Datum: main shaft axis and the front of the bearing bridge; x right, y up, z forward, mm.
- Thumb slide, 8 travel to the right, from motor to manual. It must stay at either end.
- Cover: inner face z 16, outer z 18. Its window is 10.4 wide, x -26.5 to -4.5, and runs up to z 24.1 through the 2 wall of a raised round boss, hollow and 30.7 across, about the shaft axis. No gap may open at either end.
- Clutch rod at (-22.5, -15.5): round nose of 1.5 radius, tip at z 10.1. Press it back 3.3, then leave it at 2.9; up to 4 N.
- Two forks at x -26 and 9.5, y -10.4: gap 2.3, height 3. End stop at x 19.4.
- A rest at y 18.7, z 13.7.
- Microswitch roller at x -14.1: held at y -6.55 in motor, released in manual.
- 20,000 a year.

Everything here slides on plastic or steel, so the piece is moulded in acetal, which runs dry.

A flange 2 thick lies 0.1 under the cover. It runs 9 mm left of the knob, so the window stays shut left of the knob after the 8 mm travel. On the knob, a ridge rising to z 20.5 takes the thumb. At its right end a 1.8 wall rises to z 23.8 and closes the opening in the boss at motor. At manual this wall has moved on into the boss and the ridge stands in the opening. The ridge alone would leave a gap 3.6 high and about 10 wide above it, which the brief forbids, so its top carries a second wall, 1.4 thick, up to z 23.8. At manual this second wall stands flush with the boss, where a thumb can't get behind it, so a nail groove 1 deep across the ridge's left slope serves to draw the slide back.

A runner 47 long and 2.3 wide hangs down into both forks. Its length keeps the slide from skewing, although the rod pushes off centre. The flange's far edge lies over the rest.

The wedge climbs at 27° to a crest, then falls back 0.4 at 35°. Beyond the crest the rod's own spring force presses the slide against its stop, so manual needs no separate detent.

A bump of 2.7 on the runner's side holds the microswitch pressed at motor and leaves it at manual.

The model, in build123d:

```python
"""Slide latch. X and Y are the brief's; Z counts from 55 behind the front of the bearing bridge."""

import math
from build123d import *

DRAFT = 0.5
SHUT_DRAFT = 3  # edges of an opening along which core and cavity shut on each other
WALL = 2
BLEND = 0.8
ROD_SPRING = (5.6, 0.35, 4, 8.5, 6.5)  # 0.5 to 1.4 N
NOSE_DEPTH = 73
CLUTCH_STROKE = 2.6
BEARER_Z = 52
BEARER_T = 3
BEARER_FACE = BEARER_Z + BEARER_T
ROD_AT = (-22.5, -15.5)
ROD_PLAY = 0.3
ROD_NOSE_R = 1.5
ROD_NOSE_L = 3.6
ROD_HEAD_Z = BEARER_FACE + ROD_SPRING[4]
SLIDE_START, SLIDE_END, SLIDE_W, SLIDE_TOP, SLIDE_TRAVEL = -26.5, -12.5, 10, 75.5, 8
SLIDE_SHUTTER_TOP, SLIDE_SHUTTER_T, SLIDE_RIDGE = 78.8, 1.8, (3.2, 4.6, 6)  # the last: where the thumb ridge tops, falls and ends
NAIL_GROOVE_X, NAIL_GROOVE_W, NAIL_GROOVE_DEPTH = 1.2, 1, 1  # in the ridge's left slope, from the knob's left end; draws the slide back
SLIDE_FLANGE_Z = NOSE_DEPTH - 2 * WALL - 0.1
SLIDE_FLANGE_H = 38.4
WEDGE_W, WEDGE_ANGLE, WEDGE_BACK_ANGLE, WEDGE_CREST = 3, 27, 35, 0.4  # past the crest, the push rod presses the slide on its stop at manual
RUNNER_END, RUNNER_Y, RUNNER_W, RUNNER_PLAY = 11.5, -10.4, 2.3, 0.2
SIDE_CAM_X, SIDE_CAM_L, SIDE_CAM_LIFT, SIDE_CAM_RAMP = -14.1, 2, 2.7, 5  # presses the microswitch while the slide is at motor
CUT = Mode.SUBTRACT


def stand(outline, places, start, end, mode, draft, edge=0, blend=0, root=0):
    """An outline of the XY plane, extruded at each place from start to end, forward or backward.

    Edge rounds its far edges, blend its sides' edges with them, and root flares its foot.
    """
    with BuildPart(mode=Mode.PRIVATE) as feature:
        extrude(outline, amount=abs(end - start), taper=draft)
        if edge:
            fillet(feature.edges().group_by(Axis.Z)[-1], edge)
        if blend:
            fillet(feature.edges() - feature.edges().group_by(Axis.Z)[0], blend)
        if root:
            size = outline.bounding_box().size
            Box(size.X + 4 * root, size.Y + 4 * root, root, align=(Align.CENTER, Align.CENTER, Align.MAX))
            fillet(feature.faces().filter_by(Plane.XY).sort_by(Axis.Z)[1].inner_wires().edges(), root)
            split(bisect_by=Plane.XY)
    add([Location((x, y, start), (0 if end > start else 180, 0, 0)) * feature.part for x, y in places], mode=mode)


def pad(places, width, height, start, end, mode=Mode.ADD, draft=DRAFT, corner=0, **radii):
    """A rectangle at each place, extruded along Z."""
    with BuildSketch() as outline:
        if corner:
            RectangleRounded(width, height, corner)
        else:
            Rectangle(width, height)
    stand(outline.sketch, places, start, end, mode, draft, **radii)


def pocket(places, width, height, start, end, radius=BLEND, draft=DRAFT):
    """A moulded hollow, with round corners."""
    pad(places, width, height, start, end, CUT, draft, blend=radius)


def rib_y(points, ys, width, mode=Mode.ADD):
    """An outline of (x, z) points, extruded along Y and centred on each y."""
    with BuildSketch(*[Plane.XZ.offset(width / 2 - y) for y in ys]) as outline:
        Polygon(*points, align=None)
    extrude(outline.sketch, amount=width, dir=(0, 1, 0), mode=mode)


under, left = SLIDE_FLANGE_Z + WALL, SLIDE_START - SLIDE_TRAVEL - 1
back, foot, (rod_x, rod_y) = SLIDE_FLANGE_Z, BEARER_FACE + RUNNER_PLAY, ROD_AT
knob, front, shutter = [((SLIDE_START + SLIDE_END) / 2, 0)], SLIDE_SHUTTER_TOP, SLIDE_END - SLIDE_SHUTTER_T
ridge = [(SLIDE_START + x, z) for x, z in zip(SLIDE_RIDGE, (SLIDE_TOP, SLIDE_TOP, NOSE_DEPTH))]
lip = NOSE_DEPTH + NAIL_GROOVE_X * (SLIDE_TOP - NOSE_DEPTH) / SLIDE_RIDGE[0]
nail_groove = [(SLIDE_START + NAIL_GROOVE_X + x, lip - depth) for x, depth in ((0, 0), (0.05, NAIL_GROOVE_DEPTH), (NAIL_GROOVE_W, NAIL_GROOVE_DEPTH))]
slope, back_slope, half_back = [math.tan(math.radians(angle)) for angle in (WEDGE_ANGLE, WEDGE_BACK_ANGLE, WEDGE_BACK_ANGLE / 2)]
seat, rest, lift = rod_x - SLIDE_TRAVEL, ROD_HEAD_Z + ROD_NOSE_L, ROD_PLAY + CLUTCH_STROKE + WEDGE_CREST
past, crest = ROD_NOSE_R * half_back + WEDGE_CREST / back_slope, rest - lift
wedge = [(rod_x + WALL, rest), (seat + past + lift / slope, rest), (seat + past, crest), (seat - WALL, crest + (past + WALL) * back_slope)]
side, top, end = RUNNER_W / 2, RUNNER_W / 2 + SIDE_CAM_LIFT, SIDE_CAM_X + SIDE_CAM_L / 2
with BuildSketch() as runner:  # with its side cam, seen from behind
    Polygon((left, side), (left, -side), (end - SIDE_CAM_L - SIDE_CAM_RAMP, -side), (end - SIDE_CAM_L, -top), (end, -top), (end, -side), (RUNNER_END, -side), (RUNNER_END, side), align=None)
with BuildPart() as latch:
    # Knob: a thumb ridge with a nail groove, and two shutters for the window in the boss: at the right end for motor, on the ridge for manual
    pad(knob, SLIDE_END - SLIDE_START, SLIDE_W, under, front, draft=SHUT_DRAFT)
    rib_y([(SLIDE_START, NOSE_DEPTH), *nail_groove, ridge[0], (ridge[0][0] + 0.05, front), (SLIDE_START, front)], [0], SLIDE_W, CUT)
    rib_y([(ridge[1][0] - 0.05, front), *ridge[1:], (shutter, NOSE_DEPTH), (shutter + 0.1, front)], [0], SLIDE_W, CUT)
    # The wedge, flange and runner
    pad([((seat + rod_x) / 2, rod_y)], SLIDE_TRAVEL + 2 * WALL, WEDGE_W, back, crest)
    rib_y([(seat - WALL, foot), (rod_x + WALL, foot), *wedge], [rod_y], WEDGE_W, CUT)
    pad([((left + SLIDE_END) / 2, 0)], SLIDE_END - left, SLIDE_FLANGE_H, under, back, draft=0, corner=BLEND)
    pocket(knob, SLIDE_END - SLIDE_START - 2 * SLIDE_SHUTTER_T, SLIDE_W - 2 * SLIDE_SHUTTER_T, back, NOSE_DEPTH - SLIDE_SHUTTER_T)
    stand(runner.sketch, [(0, RUNNER_Y)], back, foot, Mode.ADD, DRAFT)

result = latch.part
```
